A 15.9 mm ground stainless rod slides through three walls of a pump's air motor, and each wall needs a guide that also holds back air at up to 6 bar. Each wall is aluminium, with a 24 mm bore and, at its face, a recess 28 mm across and 1.5 mm deep. Nothing may stand out of that face, because a piston or disc comes close to it, and nothing may reach further than 11.5 mm in from it. The rod makes about 300 double strokes of 12.5 mm a minute, with little side load, in damp air that may be unoiled. That makes 3,000 guides a year.

With little side load and perhaps no oil, phosphor bronze on a ground stainless rod is a safe pair. The bush is turned from bar.

Its outside is 24.06 mm, a press fit in the 24 mm bore. A flange, 27 mm across and 1.5 mm thick, stops it in the recess and ends flush with the wall's face, so the press needs no depth gauge. At 11 mm long it stays inside the 11.5 mm limit.

The 16 mm bore gives the rod 0.1 mm of play before pressing. That play would leak, so a groove with a 19.3 mm root takes a 16 x 2 O-ring, squeezed 15% on the rod. The groove lies 2.6 mm from the flanged face. This leaves the rest of the length as one unbroken bearing, with 2.4 mm of bronze behind the groove.

Chamfers of 0.5 mm lead in the rod and the bush itself.

The part in FreeCAD (millimetres):

```python
"""Rod bush."""

import FreeCAD as App
import Part
from FreeCAD import Vector

EDGE = 0.5
BUSH_D, BUSH_TIGHT, BUSH_BORE, BUSH_L, BUSH_GROOVE, BUSH_GROOVE_AT = 24, 0.06, 16, 11, (19.3, 2.6), 2.6  # for O-ring 16 x 2
BUSH_FLANGE, BUSH_SEAT = 27, (28, 1.5)


def tube(outer, inner, z0, z1):
    base = Vector(0, 0, z0)
    return Part.makeCylinder(outer / 2, z1 - z0, base).cut(Part.makeCylinder(inner / 2, z1 - z0, base))


bush = (
    tube(BUSH_D + BUSH_TIGHT, BUSH_BORE, 0, BUSH_L)
    .fuse(tube(BUSH_FLANGE, BUSH_BORE, 0, BUSH_SEAT[1]))
    .removeSplitter()
)
end_edges = [e for e in bush.Edges if min(abs(e.CenterOfMass.z), abs(e.CenterOfMass.z - BUSH_L)) < 1e-4]
bush = bush.makeChamfer(EDGE, end_edges)

root, width = BUSH_GROOVE
groove = Part.makeCylinder(root / 2, width, Vector(0, 0, BUSH_GROOVE_AT - width / 2))

result = bush.cut(groove)
Part.show(result)
```
